- Keeps grease from a strain wave gear out of the servo motor that hangs under it. It goes in and out together with the motor.
- Datum: the motor's mounting face, z = 0, on the shaft's axis.
- Motor: pilot Ø70, 3 mm high; shaft Ø19, with a Ø22 shoulder up to z 4.
- The flange round it is bored Ø70 up to z 12, then Ø64 up to z 15, where the gear begins. The gear's rotor turns from z 17.
- Seals to be used: lip seal 19 × 32 × 7, O-ring 64 × 2.
- Shaft speed up to 6,000 rpm.
- 600 a year.

Two leaks have to be closed: along the turning shaft, and round the plate where it fills the flange's bore. Both seals need true round seats, so the plate is turned from 6061 bar, its outside in one chucking with the lip seal's seat.

It rests on the motor's pilot at z 3 and ends at z 15, flush with the flange. Its Ø69.9 body and Ø63.9 nose follow the stepped bore with 0.1 mm of play. The body's shoulder is at z 10.48, which leaves 1.52 mm to the flange's step. That squeezes the 2 mm O-ring by 24% as the motor is screwed on.

The lip seal sits in an Ø32 recess, 1 mm below the top, on a 4 mm floor. The floor is bored Ø24 and clears the shaft's shoulder by 1 mm a side.

CAD program (OpenSCAD, mm):

```openscad
// Shoulder seal plate.

$fn = 96;

SPIGOT_FIT = 0.1;
PLAY = 0.05;  // a side, between the rings of a bought unit
LEAD_IN = 0.5;
MOTOR_PILOT_H = 3;

// Shoulder
ratio = 100;
teeth_d = 64;
insert_d = 70;
insert_bore = 24;
insert_step = 12;
insert_ring = [64, 2];
seal_d = 32;
seal_h = 7;
spigot_h = 9;
seat = 6;

FLEX_WALL = 0.8;
// of the cord of the O-ring round each motor's insert; the lip seal under its plate's face
INSERT_SQUEEZE = 0.24;
SEAL_SINK = 1;
edge = 0.3;  // chamfer of the insert's outer edges

// The wave generator's mean diameter.
cam_d = teeth_d - 2 * (FLEX_WALL + PLAY);

// The bore that lets the wave generator through: 1 or more over its ellipse's major axis.
cam_way = ceil(cam_d + teeth_d / ratio + 1);

// Height over the motor's face of the shoulder that presses the O-ring against the flange's step.
insert_shoulder = insert_step - insert_ring[1] * (1 - INSERT_SQUEEZE);

// It lies on the motor's pilot; its lip seal keeps the grease out of the motor that hangs under it.
module seal_plate_section() {
    r = (insert_d - SPIGOT_FIT) / 2;
    nose_r = (cam_way - SPIGOT_FIT) / 2;
    top = spigot_h + seat;
    seal_r = seal_d / 2;
    bore = insert_bore / 2;
    floor_z = top - SEAL_SINK - seal_h;

    polygon([
        [bore, MOTOR_PILOT_H],
        [r - edge, MOTOR_PILOT_H],
        [r, MOTOR_PILOT_H + edge],
        [r, insert_shoulder - edge],
        [r - edge, insert_shoulder],
        [nose_r, insert_shoulder],
        [nose_r, top - LEAD_IN],
        [nose_r - LEAD_IN, top],
        [seal_r + LEAD_IN, top],
        [seal_r, top - LEAD_IN],
        [seal_r, floor_z],
        [bore, floor_z],
    ]);
}

rotate_extrude() seal_plate_section();
```
